Needed: the input shaft for the last axis of a welding robot. A 60-tooth belt pulley outside the wrist turns a mitre gear inside it. From the inner end, where the shaft has to stop to clear a crossing shaft, its neighbours are:

- mitre gear, 8 mm bore, back face at 13 mm, held by a 2.5 mm cross pin at 9 mm;
- a 0.5 mm shim behind the gear;
- sealed bearings 8 × 22 × 7 starting at 13.5 and 24.5 mm;
- a lip seal for 8 mm between them, from 20.7 to 23.7 mm, with grease on the gear's side;
- the pulley from 31.5 to 42.5 mm, 8 mm bore, with a 3 × 3 × 8 key.

The tool flange takes up to 18 N m and turns 5.59 times slower than this shaft. The direction reverses all the time. Bearings are fitted from both ends. Volume: 3,000 a year.

Peak torque here is 18 / 5.59 = 3.2 N m. The keyway is the weakest place: counting only the 6.2 mm round under it, π × 6.2³/16 = 47 mm³, the shear stress is 3,200 / 47 = 68 MPa. C45 carries that without hardening.

Every neighbour has an 8 mm bore and the bearings come on from both ends, so a shoulder would only be in the way. I make the shaft one plain cylinder, 43 mm long. The mitre gear, shim and pulley locate the bearings endways.

The whole length is ground to 8.007 mm, a light press for the inner rings and a smooth track for the seal. Smooth isn't enough under the lip, though: it needs a track of at least 45 HRC, and unhardened C45 has only about 200 HB, so the lip would wear a groove and let grease past toward the belt. So I have the shaft induction hardened to 45 HRC or more from 19 to 26 mm, before it is ground. That band reaches past the seal on both sides and ends more than 7 mm short of the cross hole and the keyway, which stay soft. The keyway is closed at both ends and 1.8 mm deep, so the key can't wander. It and the cross hole are cut on the mill after turning from bar.

CAD program (OpenSCAD, mm):

```openscad
// Tool shaft.

$fn = 96;

SNUG = 0.0035;
LEAD_IN = 0.5;
SHAFT_R = 4;
TOOL_SHAFT_FROM = 8;
TOOL_SHAFT_LONG = 43;
PULLEY_KEY = 3;
PULLEY_KEY_LONG = 8;
PULLEY_KEY_TOP = 5.2;
PULLEY_KEYWAY = 37.8;
PIN = 2.5;
MITRE_PIN = 17;

pin_at = MITRE_PIN - TOOL_SHAFT_FROM;

// A turned rod with a chamfer on each end.
module turned(r, long) {
    rotate_extrude()
        polygon([
            [0, 0],
            [r - LEAD_IN, 0],
            [r, LEAD_IN],
            [r, long - LEAD_IN],
            [r - LEAD_IN, long],
            [0, long]
        ]);
}

module keyway(z) {
    translate([PULLEY_KEY_TOP - PULLEY_KEY, 0, z])
        rotate([0, 90, 0])
            linear_extrude(PULLEY_KEY)
                hull()
                    for (way = [-1, 1])
                        translate([way * (PULLEY_KEY_LONG - PULLEY_KEY) / 2, 0])
                            circle(d = PULLEY_KEY);
}

module cross_hole(z, diameter = PIN) {
    translate([0, 0, z])
        rotate([0, 90, 0])
            cylinder(d = diameter, h = 24, center = true);
}

difference() {
    turned(SHAFT_R + SNUG, TOOL_SHAFT_LONG); // induction hardened to 45 HRC or more from z = 19 to 26, under the lip seal, then ground
    keyway(PULLEY_KEYWAY); // DIN 6885 keyway
    cross_hole(pin_at);
}
```
